On top of a small drone's propeller hub a removable piece keeps two swinging blades on their pins; 400,000 a year. Taking the hub's flat face as zero, the pins are 2.6 mm across, stand 6.2 mm each side of the axis and end at 3.05 mm; a central 4.6 mm post ends at 2.0 mm and has a pilot hole for a 1.2 mm tapping screw 3.5 mm long. The blades' eyes reach up to 2.35 mm, are 7.2 mm across and must stay free to turn, while each pulls its pin outward with about 10 N. The hub below is 20 x 8 mm with rounded ends, and customers will undo this piece with a small screwdriver.

One screw in the middle is all that a customer should have to undo, so the plate must locate itself. Two recesses, 2.7 mm across and 0.6 mm deep, drop over the pin tips. They stop the plate from turning. They don't support the pins against the blades' pull, for they leave 0.05 mm of play all round, and a pin bends by less than 0.01 mm. Each pin therefore stands as a free post: 10 N at the eye's mid-height, 1.25 mm up, is 12.5 N mm, or 7 MPa at the pin's foot, where ABS bears about 40 MPa.

The plate repeats the hub's 20 x 8 mm outline and is 1.5 mm thick, which leaves 0.9 mm over each recess. A 4.8 mm boss under the middle lands on the hub's post. Tightening the screw therefore clamps post and boss, and the plate's underside stays at 2.5 mm, 0.15 mm above the eyes. The boss clears the eyes by 0.2 mm as they swing.

The screw's head sinks 1.1 mm into a well and bears on 0.9 mm of ABS. The upper edge is rounded by 0.4 mm. The piece is moulded, parted on its underside.

The model, in CadQuery:

```python
"""Hub plate. The hub's flat face, from which the brief measures heights, lies at z = 20.5."""

import cadquery as cq

WALL = 0.9
SIDES = (1, -1)
SMALL_CLEAR = 1.4
SMALL_WELL = 2.55
HUB_TOP = 24.5
HUB_LENGTH = 20
HUB_W = 8
PLATE_T = 1.5
PIN_RECESS = 0.6
BLADE_PIVOT = 6.2
BLADE_PIN_D = 2.6

PLATE_LOW = HUB_TOP - PLATE_T
HUB_SCREW_Z = HUB_TOP - 1.1
HUB_JOINT = HUB_SCREW_Z - WALL

plate = (
    cq.Workplane("XY", origin=(0, 0, PLATE_LOW))
    .rect(HUB_LENGTH, HUB_W)
    .extrude(PLATE_T)
    .edges("|Z")
    .fillet(3.3)
    .faces(">Z")
    .edges()
    .fillet(0.4)
)

boss = cq.Workplane("XY", origin=(0, 0, HUB_JOINT)).circle(4.8 / 2).extrude(PLATE_LOW - HUB_JOINT)

# recesses for the blade pins
recesses = (
    cq.Workplane("XY", origin=(0, 0, PLATE_LOW))
    .pushPoints([(s * BLADE_PIVOT, 0) for s in SIDES])
    .circle((BLADE_PIN_D + 0.1) / 2)
    .extrude(PIN_RECESS)
)

result = (
    plate.union(boss)
    .cut(recesses)
    .faces(">Z")
    .workplane(origin=(0, 0, HUB_TOP))
    .cboreHole(SMALL_CLEAR, SMALL_WELL, HUB_TOP - HUB_SCREW_Z)
)
```
